- A carrier's camera mast folds down sideways into its nose. This part forms the recess it lies in and shuts off the electronics below and behind.
- Datum: the carrier's front wall, its centreline, the ground.
- Mast: 25 mm square, axis 182.5 ahead. It pivots on the centreline at height 172.5 and reaches 432 to one side. Its head is 50 wide and lies between 165 and 217 ahead.
- A 15 high rubber buffer stops it, 330 from the pivot. The drive can press with 7 N m.
- The mast's bracket has its face 150 ahead, from −74 to 102 across.
- To be reached from above: a 22 mm stop button, a 16 mm key switch and an aerial on a 16 mm stud. A camera cable with its plug passes down beside the pivot; its grommet fits a 22 mm hole.
- Room: inside a housing 246 ahead, 548 to the side, lid at height 203.
- Five pillars with M4 threads carry the shelf. Ahead and across, they stand at 230 / −55, 230 / 140, 165 / 250, 165 / 530 and 233 / 470, clear of the field of a laser scanner beneath. The scanner's hood reaches a height of 137, and 134.5 just behind the housing's front.
- Rain and dust.

Buffer and pole fix the shelf: 172.5 − 12.5 − 15 puts its top at a height of 145. The camera head then lies 2.5 mm above it.

Loads are small. The drive presses the buffer with 7 / 0.33 = 21 N, so 2 mm 5052 sheet is enough. It folds well and doesn't rust where water lies.

One blank is laser-cut and bent three times. A back wall rises in line with the bracket's face and starts where the bracket ends. An end wall closes the recess 75 mm beyond the pivot. Both stop 0.5 mm below the lid. Along the front a lip turns 10 mm down and stiffens the shelf's long edge.

The shelf holds the stop button, key switch and aerial in standard 22.3 and 16.2 mm holes. A 22 mm hole lets the camera's plug through. The grommet in it doesn't keep rain out by itself: its bore is 7 mm and the cable 4 mm thick, which leaves a gap of 1.5 mm all round. So once the cable is in, this gap and the grommet's slit are filled with polyurethane sealant. That holds the cable fast, so the slack that the folding mast needs is left above the shelf first. To change the cable, the sealant is cut out and renewed. The corners stay open after folding and are filled with sealant.

The part in CadQuery (millimetres):

```python
"""Mast trough. Shelf, back and end of the rebate in which the mast lies. Its seams, its corners and the grommet round the camera's cable are filled with polyurethane sealant, which is not drawn.
Ahead is -X: the face of the carrier's front wall stands at x = -475, the centreline at y = 0 and the ground at z = 0"""

import cadquery as cq

CLEARANCE = {3: 3.4, 4: 4.5, 5: 5.5, 6: 6.6, 8: 9}
LENGTH, WIDTH = 950, 1100
END_X, SIDE_Y = LENGTH / 2, WIDTH / 2
PANEL_HOLE = {22: 22.3, 16: 16.2}  # IEC 60947-5-1
NOSE_L = 250
SHEET = 2
BEND_R = 2
BEND = SHEET + BEND_R
NOSE_X = -END_X - NOSE_L
TRAY_X = NOSE_X + SHEET
LID_Z = 203
STEP_X, STEP_Y, SHELF_Z, SHELF_LIP = -625, -75, 145, 10  # the rebate that takes the folded mast
SHELF_PILLARS = [(-705, -55), (-705, 140), (-640, 250), (-640, 530), (-708, 470)]  # outside the scanner's field
FRONT_STOP, BRAKE_RELEASE, ANTENNA = (-695, 515), (-697, 70), (-660, 470)  # on the shelf, within reach from above
POLE = 25
BUFFER_Y = 330
BRACKET_Y = (STEP_Y + 1, 102)
LEVER_T = 12
LEVER_GAP = 8
LEVER_X = STEP_X - LEVER_GAP - LEVER_T
POLE_X = LEVER_X - POLE / 2
MAST_CABLE = (POLE_X, -20, 22)  # hole in the shelf, wide enough for the camera's USB plug


def block(x, y, z):
    return cq.Workplane("XY", origin=(x[0], y[0], z[0])).box(x[1] - x[0], y[1] - y[0], z[1] - z[0], centered=False)


under, far, lip_x = SHELF_Z - SHEET, SIDE_Y - SHEET - 0.5, TRAY_X + SHEET
x0, x1, y0, high = lip_x + BEND, STEP_X - BEND_R, STEP_Y + BEND_R, LID_Z - 0.5 - under

# shelf with its lip
shelf = (
    cq.Workplane("XZ", origin=(0, far, 0))
    .moveTo(x1, SHELF_Z)
    .lineTo(x0, SHELF_Z)
    .tangentArcPoint((-BEND, -BEND))
    .lineTo(lip_x, SHELF_Z - SHELF_LIP)
    .lineTo(lip_x + SHEET, SHELF_Z - SHELF_LIP)
    .lineTo(lip_x + SHEET, SHELF_Z - BEND)
    .tangentArcPoint((BEND_R, BEND_R))
    .lineTo(x1, under)
    .close()
    .extrude(far - y0)
)

# back, bent up from the shelf
back = (
    cq.Workplane("XZ", origin=(0, far, 0))
    .moveTo(x0, under)
    .lineTo(x1, under)
    .tangentArcPoint((BEND, BEND))
    .lineTo(STEP_X + SHEET, under + high)
    .lineTo(STEP_X, under + high)
    .lineTo(STEP_X, under + BEND)
    .tangentArcPoint((-BEND_R, -BEND_R))
    .lineTo(x0, SHELF_Z)
    .close()
    .extrude(far - BRACKET_Y[1] - 1)
)

# end, wider above its bend
end = (
    cq.Workplane("YZ", origin=(x0, 0, 0))
    .moveTo(0, under)
    .lineTo(y0, under)
    .tangentArcPoint((-BEND, BEND))
    .lineTo(STEP_Y - SHEET, under + BEND + 2)
    .lineTo(STEP_Y, under + BEND + 2)
    .lineTo(STEP_Y, under + BEND)
    .tangentArcPoint((BEND_R, -BEND_R))
    .lineTo(0, SHELF_Z)
    .close()
    .extrude(x1 - x0)
    .union(block((lip_x + 0.5, STEP_X - 0.5), (STEP_Y - SHEET, STEP_Y), (under + BEND + 2, under + high)))
)

trough = (
    shelf.union(back)
    .union(end)
    .union(block((x1, STEP_X - 0.5), (y0 + SHEET, BRACKET_Y[1] - SHEET), (under, SHELF_Z)))
    .copyWorkplane(cq.Workplane("XY", origin=(0, 0, SHELF_Z)))
    .pushPoints(SHELF_PILLARS + [(POLE_X, BUFFER_Y)])
    .hole(CLEARANCE[4], SHEET)
    .pushPoints([FRONT_STOP])
    .hole(PANEL_HOLE[22], SHEET)
    .pushPoints([MAST_CABLE[:2]])
    .hole(MAST_CABLE[2], SHEET)
    .pushPoints([ANTENNA, BRAKE_RELEASE])
    .hole(PANEL_HOLE[16], SHEET)
)

result = trough
```
